This link of a robot wrist swings ±130° in a fork and holds the tool flange's drive. Datum: wrist centre, y along the swing axis, x toward the tool.

- y = 60: reducer output, spigot 72 × 5, twelve M10 and an 8 mm pin on 108. The reducer's fixed case, 166 across, starts at y = 63.
- From y = −92 inward: bearing 80 × 16. From −74: sealing cap 47 × 7. Bearing 32 × 9, ending at −54.
- x = 150: reducer case, spigot 146, twelve M6 on 161.
- x = 102: pinion cartridge 70, flange 100, four M6 on 85.
- Two mitre gears, 66 across, mesh with their apex at the datum, in grease that is filled and drained.
- Zero-gauge pins of 8 at x = 52 on the −92 face, and under the nose at x = 138.
- Fork faces: y = ±95.
- Fixed stop, 50 across, at x = −110, y = −95 to −63, met at ±132°.
- Loads: 150 kg, centred up to x = 680; 2,500 Nm peak.
- Far out on the arm, so light. 120 a year.

Two crossing bores, a closed gear room and low mass point to an aluminium casting. Sand-cast A356 with T6 suits 120 a year, and one core forms the gear room.

The body is a 156 mm drum along the swing axis with a 175 mm nose toward the tool. It parts through both axes, so both draw freely. The drum leaves 19 mm of metal outside the M10 threads, which are 23 mm deep because aluminium needs the length. Their drilled holes go 27.5 mm deep, and the two foremost break into the gear room by up to 3.2 mm. Holes that kept 2 mm of wall there would hold only 18 mm of thread, and the screws enter 20 mm. Dry threads would leak grease, so those two screws go into degreased threads with thread sealant, and get it afresh whenever they have been out. The nose leaves 4 mm outside the M6 threads.

A wedge on the forward side meets the stop. Its flanks stand at 180 − 132 − asin(25/110) = 35° to the x axis. At peak torque they take 2,500 / 0.11 = 23 kN. The drum itself passes the stop by 7 mm.

Bearing and cap seats are bored from the far face in one set-up, so they stay in line. Two plug holes in the back fill and drain the gear room.

The model, in build123d:

```python
"""Tilt housing. Axis 4 rolls the wrist, axis 5 swings this housing and axis 6 turns the tool flange; each reducer has its axis's number."""

import math
from typing import NamedTuple
from build123d import *

X, Y, Z = Vector(1, 0, 0), Vector(0, 1, 0), Vector(0, 0, 1)
LOW = (Align.CENTER, Align.CENTER, Align.MIN)
HIGH = (Align.CENTER, Align.CENTER, Align.MAX)
WRIST = 215  # wrist centre to the flange
STOCK = 3  # on machined faces of castings
DRAFT = 1.5
BOND = 0.03  # play of keyed hubs and outer rings, filled with retaining compound
SLIP = 0.04  # play of pilots, taken off the spigot
GAP = 0.2  # on the diameter, between the parts of a bought unit
PITCH = {3: 0.5, 4: 0.7, 5: 0.8, 6: 1, 8: 1.25, 10: 1.5, 12: 1.75, 16: 2, 20: 2.5}
PLUG = (12, 1.5)  # thread of the lubricant plugs, DIN 908
GAUGE = 8  # each axis has two reamed holes, which a gauge pin or a two-pin gauge enters at its zero
CARRIER_DOWEL = (8, 20)  # clocks a link on its reducer


def plane(point, axis, toward=None):
    """The plane through a point and square to an axis."""
    return Plane(point, x_dir=toward or (Y if abs(Vector(axis).X) > 0.9 else X), z_dir=axis)


def at(point, axis=Z, toward=None):
    return plane(point, axis, toward).location


def circle(centre, axis, d, count, start=None):
    """A bolt circle; it starts half a step round unless told otherwise."""
    start = 180 / count if start is None else start
    return [plane(centre, axis).from_local_coords(Vector(d / 2, 0).rotate(Axis.Z, start + 360 * k / count)) for k in range(count)]


class Facing(NamedTuple):
    """A flat that runs out on all sides. The axis of every feature points out of the metal."""
    at: tuple
    axis: Vector
    size: tuple
    over: float = STOCK


class Seat(NamedTuple):
    """A round seat, sunk by depth under `at`. over: stock above it; cored: the hole that is there already."""
    at: tuple
    axis: Vector
    d: float
    depth: float = 0
    over: float = 0
    cored: float = 0
    lead: float = 0


class LeadIn(NamedTuple):
    """The chamfer at the far end of a bore."""
    at: tuple
    axis: Vector
    d: float
    size: float


class Ring(NamedTuple):
    """A flat between two diameters, with the spigot that it leaves standing."""
    at: tuple
    axis: Vector
    d: float
    outside: float
    over: float
    lead: tuple = None  # the spigot's height and its chamfer


class Pocket(NamedTuple):
    at: tuple
    axis: Vector
    size: tuple
    r: float
    depth: float = 0
    over: float = 0


class Holes(NamedTuple):
    """kind: drill, ream or tap (depth is then the thread's); head: counterbore, across and deep."""
    points: list
    axis: Vector
    d: float
    depth: float
    kind: str = "drill"
    through: bool = False
    head: tuple = None
    over: float = 0
    fine: float = 0

    @property
    def pitch(self):
        return self.fine or PITCH[self.d]


def tapped(points, axis, m, depth, through=False, **more):
    return Holes(points, axis, m, depth, "tap", through, **more)


def reamed(points, axis, d, depth, through=False):
    return Holes(points, axis, d, depth, "ream", through)


def plug_holes(points, axis, wall):
    return tapped(points, axis, PLUG[0], wall, True, fine=PLUG[1])


def register(point, axis, d, depth, cored=0, lead=1):
    """The H7 seat of a pilot."""
    return Seat(point, axis, d, depth, cored=cored, lead=lead)


def pilot(f):
    """The drilled hole under a tap or reamer: across and deep."""
    if f.kind == "tap":
        return round(f.d - f.pitch + 0.01, 1), f.depth + 3 * f.pitch
    return round(f.d - (0.5 if f.d > 13 else 0.2), 1), f.depth + 0.6


def cut(*features):
    """Takes machined features out of the part that is being built."""
    for f in features:
        if isinstance(f, Holes):
            with Locations(*[at(p, f.axis) for p in f.points]):
                Cylinder(f.d / 2, f.depth + 3 * f.through, align=HIGH, mode=Mode.SUBTRACT)
                if f.kind != "drill" and not f.through:
                    Cylinder(pilot(f)[0] / 2, pilot(f)[1], align=HIGH, mode=Mode.SUBTRACT)
                if f.head:
                    Cylinder(f.head[0] / 2, f.head[1], align=HIGH, mode=Mode.SUBTRACT)
                if f.over:
                    Cylinder((f.head[0] if f.head else f.d) / 2, f.over, align=LOW, mode=Mode.SUBTRACT)
        elif isinstance(f, Facing):
            with Locations(at(f.at, f.axis)):
                Box(*f.size, f.over + 10, align=LOW, mode=Mode.SUBTRACT)
        elif isinstance(f, LeadIn):
            spin([(0, -f.size - 1), (f.d - 2, -f.size - 1), (f.d + 2 * f.size + 2, 1), (0, 1)], plane(f.at, f.axis), Mode.SUBTRACT)
        elif isinstance(f, Ring):
            top = [(f.d, f.lead[0] - f.lead[1]), (f.d - 2 * f.lead[1] - 1, f.lead[0] + 0.5), (f.d - 2 * f.lead[1] - 1, f.over)] if f.lead else [(f.d, f.over)]
            spin([(f.outside + 2, f.over), (f.outside + 2, 0), (f.d, 0), *top], plane(f.at, f.axis), Mode.SUBTRACT)
        elif isinstance(f, Pocket):
            with BuildSketch(plane(f.at, f.axis).offset(-f.depth)) as outline:
                SlotOverall(max(f.size), min(f.size), rotation=90 * (f.size[1] > f.size[0])) if 2 * f.r == min(f.size) else RectangleRounded(*f.size, f.r)
            extrude(outline.sketch, f.depth + f.over + 1, mode=Mode.SUBTRACT)
        else:
            mouth = [(f.d, -f.lead), (f.d + 2 * f.lead + 1, 0.5)] if f.lead else [(f.d, f.over + 1)]
            spin([(0, -f.depth), (f.d, -f.depth), *mouth, (0, mouth[-1][1])], plane(f.at, f.axis), Mode.SUBTRACT)


def spin(corners, on=Plane.XY, mode=Mode.ADD):
    """A body of revolution from corners (diameter, height)."""
    with BuildSketch(Plane(on.origin, x_dir=on.x_dir, z_dir=-on.y_dir)) as half:
        Polygon(*[(d / 2, z) for d, z in corners], align=None)
    revolve(half.sketch, Axis(on.origin, on.z_dir), mode=mode)


def steps(start, *lands, inside=False, lead=0.5):
    """The line of a turned piece from lands (diameter, where it ends), with a lead-in on each outside edge."""
    line, way, z0 = [], 1 if inside else -1, start
    for k, (d, z1) in enumerate(lands):
        edge = [not 0 <= j < len(lands) or way * (lands[j][0] - d) > 2 * lead + 0.5 for j in (k - 1, k + 1)]
        ramp = [0 <= j < len(lands) and 0.1 < way * (d - lands[j][0]) < 0.5 for j in (k - 1, k + 1)]
        line += [(d + 2 * way * lead, z0), (d, z0 + lead)] if edge[0] and d else [(d, z0 + ramp[0])]
        line += [(d, z1 - lead), (d + 2 * way * lead, z1)] if edge[1] and d else [(d, z1 - ramp[1])]
        z0 = z1
    return line


class Turned(NamedTuple):
    outside: list
    inside: list = None


def drafted(height):
    return height * math.tan(math.radians(DRAFT))


def slab(axis, low, high, pull):
    """The room between two heights along an axis at the parting, thinner by the draft on both sides of it."""
    lean = drafted(300)
    with BuildPart() as room:
        with BuildSketch(Plane((0, 0, 0), x_dir=pull, z_dir=pull.cross(axis))):
            Polygon((0, low), (300, low + lean), (300, high - lean), (0, high), (-300, high - lean), (-300, low + lean), align=None)
        extrude(amount=800, both=True)
    return room.part


def drum(axis, d, low, high, pull):
    """A cast cylinder that lies in the parting, with draft on its ends."""
    with BuildPart() as round_:
        with Locations(at(axis * low, axis)):
            Cylinder(d / 2, high - low, align=LOW)
        add(slab(axis, low, high, pull), mode=Mode.INTERSECT)
    return round_.part


class Reducer(NamedTuple):
    length: float
    carrier: float
    case: list  # lands from the rear: diameter, where it ends
    flange: tuple  # from, to
    case_ring: tuple  # bolt circle, count, thread, tapped?
    carrier_ring: tuple  # the same; not tapped: the screws go through from the rear
    spigot: tuple
    bore: list  # of the carrier, as lands
    shaft: Turned  # the input


BEND_SEAL, BEND_SEAL_Z = (35, 62, 7), -4  # in the hollow of reducer 4's carrier, against a shoulder: it closes the gear room of axis 5 round the bend shaft
ROLL = Reducer(70, 140, [(156, -52), (166 - SLIP, -37), (204, -22), (166, -3)], (-37, -22), (186, 12, 8, True), (108, 12, 10, False), (72, 5),
               [(62 + GAP, -45), (70 + GAP, -25), (62 + GAP, -6.5), (56, BEND_SEAL_Z), (BEND_SEAL[1], 5)], Turned(steps(-125, (62, -44.95), (70, -25.05), (62, -7)), steps(-125, (45, -7), inside=True)))
PITCH_UNIT = Reducer(70, 140, [(200, -57), (166 - SLIP, -3)], (-70, -57), (184, 12, 8, False), (108, 12, 10, False), (72, 5),
                     [*ROLL.bore[:2], (62 + GAP, 5)], Turned(steps(-70, (62, -44.95), (70, -25.05), (62, -4)), steps(-70, (45, -4), inside=True)))
TURN = Reducer(72, 128, [(138, -55), (146 - SLIP, -40), (175, -28), (146, -3)], (-40, -28), (161, 12, 6, False), (102, 12, 8, True), (80, 3),
               [(44 + GAP, -22), (0, 0)], Turned(steps(-72, (44, -22.5)), steps(-72, (26, -50), (22, -22.5), inside=True)))


def carrier_dowel(r):
    return reamed([(r.carrier_ring[0] / 2, 0, 0)], Z, CARRIER_DOWEL[0], CARRIER_DOWEL[1] / 2 + 1)


def on_carrier(r, point, axis, toward, depth):
    """The threads and the dowel hole of the casting that a reducer's carrier turns."""
    d, count, m, _ = r.carrier_ring
    return [tapped(circle(point, axis, d, count), axis, m, depth), carrier_dowel(r)._replace(points=[Vector(point) + toward * d / 2], axis=axis)]


B6002 = (15, 32, 9)
B6010 = (50, 80, 16)
RANGES = {"swing": (-170, 170), "shoulder": (-65, 140), "elbow": (-115, 70), "roll": (-300, 300), "bend": (-130, 130), "turn": (-300, 300)}
OVERRUN = 2  # degrees from the controller's limit to the buffer


def machined(outside, core, *setups):
    """A casting: its outside less its core, with the features of each set-up cut."""
    with BuildPart() as casting:
        add(outside)
        add(core, mode=Mode.SUBTRACT)
        for features in setups:
            cut(*features)
    return casting.part


END_STOCK = 5
CARTRIDGE_Z, CARTRIDGE_D, CARTRIDGE_FLANGE, CARTRIDGE_BOLTS = (58, 110), 70, (100, 8), 85
BEND_Y = 60  # output face of reducer 5
TAIL_Y = -54  # shoulder of the far bearing of the shaft on axis 5
FORK = 95
STOP_AT = Vector(-110, -137, 0)
STOP_STEM = (30, 32)
STOP_SLEEVE = (STOP_STEM[0] - 1, 50, STOP_STEM[1])
BEND_GAUGE = 52
CARTRIDGE_SEAT = CARTRIDGE_Z[1] - CARTRIDGE_FLANGE[1]
TILT_Y, TILT_R = (-92, BEND_Y), 78
FLANGE_T = 25
TURN_X = WRIST - FLANGE_T  # output face of reducer 6
NOSE = Vector(TURN_X + TURN.flange[0], 0, 0)
TAIL_CAP, TAIL_CAP_Y = (47, 7), TILT_Y[0] + B6010[2] + 2  # a sealing cap closes the gear room of axis 6 behind the turn shaft's tail
# The holes of the two foremost threads for reducer 5's carrier end in the gear room: their screws go in with thread sealant.
TILT_NEAR = [Seat((0, BEND_Y, 0), Y, 176, 0, 16, 66), Seat((0, BEND_Y, 0), Y, PITCH_UNIT.spigot[0], 22, cored=66, lead=1), *on_carrier(PITCH_UNIT, (0, BEND_Y, 0), Y, X, 23)]
TILT_FAR = [Facing((0, TILT_Y[0], 0), -Y, (170, 170), 5), Seat((0, TILT_Y[0], 0), -Y, B6010[1] + BOND, B6010[2], lead=1), Seat((0, TILT_Y[0] + B6010[2], 0), -Y, 70, 2),
            Seat((0, TAIL_CAP_Y, 0), -Y, *TAIL_CAP, lead=0.5), Seat((0, TAIL_CAP_Y + TAIL_CAP[1], 0), -Y, B6002[1] + BOND, TAIL_Y - TAIL_CAP_Y - TAIL_CAP[1], lead=0.5),
            Holes([(0, TAIL_Y, 0)], -Y, 25, 8, through=True), reamed([(BEND_GAUGE, TILT_Y[0], 0)], -Y, GAUGE, 10)]
TILT_PLUGS = [Vector(4 - TILT_R, y, 0) for y in (-40, 12)]
TILT_BACK = [*[Seat(p, -X, 26, 0, 4) for p in TILT_PLUGS], plug_holes(TILT_PLUGS, -X, 35)]
TILT_GAUGE = reamed([(NOSE.X - 12, 0, -TURN.case[2][0] / 2)], -Z, GAUGE, 8)
TILT_NOSE = [Facing(NOSE, X, (190, 190), 5), register(NOSE, X, 146, 17, 134), Seat(NOSE - X * 17, X, 140, NOSE.X - 17 - CARTRIDGE_Z[1] - 6, cored=134),
             Seat((CARTRIDGE_SEAT, 0, 0), X, CARTRIDGE_FLANGE[0] + 4, 0, 14, 64), Seat((CARTRIDGE_SEAT, 0, 0), X, CARTRIDGE_D, 25, cored=64, lead=1),
             tapped(circle(NOSE, X, TURN.case_ring[0], 12), X, 6, 15), tapped(circle((CARTRIDGE_SEAT, 0, 0), X, CARTRIDGE_BOLTS, 4), X, 6, 14)]


def tilt_outside():
    """Parted at z = 0."""
    free = 180 - RANGES["bend"][1] - OVERRUN - math.degrees(math.asin(STOP_SLEEVE[1] / 2 / -STOP_AT.X))
    corner = Vector(10 - STOP_AT.X, 0).rotate(Axis.Z, free)
    with BuildPart() as sector:  # its two flanks meet the stop of axis 5
        with BuildSketch(Plane.XZ):
            Polygon((0, 0), (corner.X, -corner.Y), (corner.X + 25, 0), (corner.X, corner.Y), align=None)
        extrude(amount=FORK)
        add(slab(Y, TILT_Y[0] + 1, -40, Z), mode=Mode.INTERSECT)
    with BuildPart() as tilt:
        add(sector.part)
        spin([(0, 0), (116, 0), (124, 84), (TURN.case[2][0], 112), (TURN.case[2][0], NOSE.X + END_STOCK), (0, NOSE.X + END_STOCK)], plane((0, 0, 0), X))
        add(slab(X, -100, NOSE.X + END_STOCK, Z), mode=Mode.INTERSECT)
        add(drum(Y, 2 * TILT_R, TILT_Y[0] - END_STOCK, BEND_Y + END_STOCK, Z))
    return tilt.part


def tilt_core():
    with BuildPart() as core:
        spin([(0, TAIL_Y + 7), (80, TAIL_Y + 7), (80, 32), (66, 40), (66, 110), (0, 110)], plane((0, 0, 0), Y))
        spin([(0, 0), (74, 0), (74, 78), (64, 78), (64, CARTRIDGE_Z[1] + 6), (134, CARTRIDGE_Z[1] + 6), (134, 200), (0, 200)], plane((0, 0, 0), X))
    return core.part


result = machined(tilt_outside(), tilt_core(), TILT_NEAR, TILT_FAR, TILT_NOSE, TILT_BACK, [TILT_GAUGE])
```
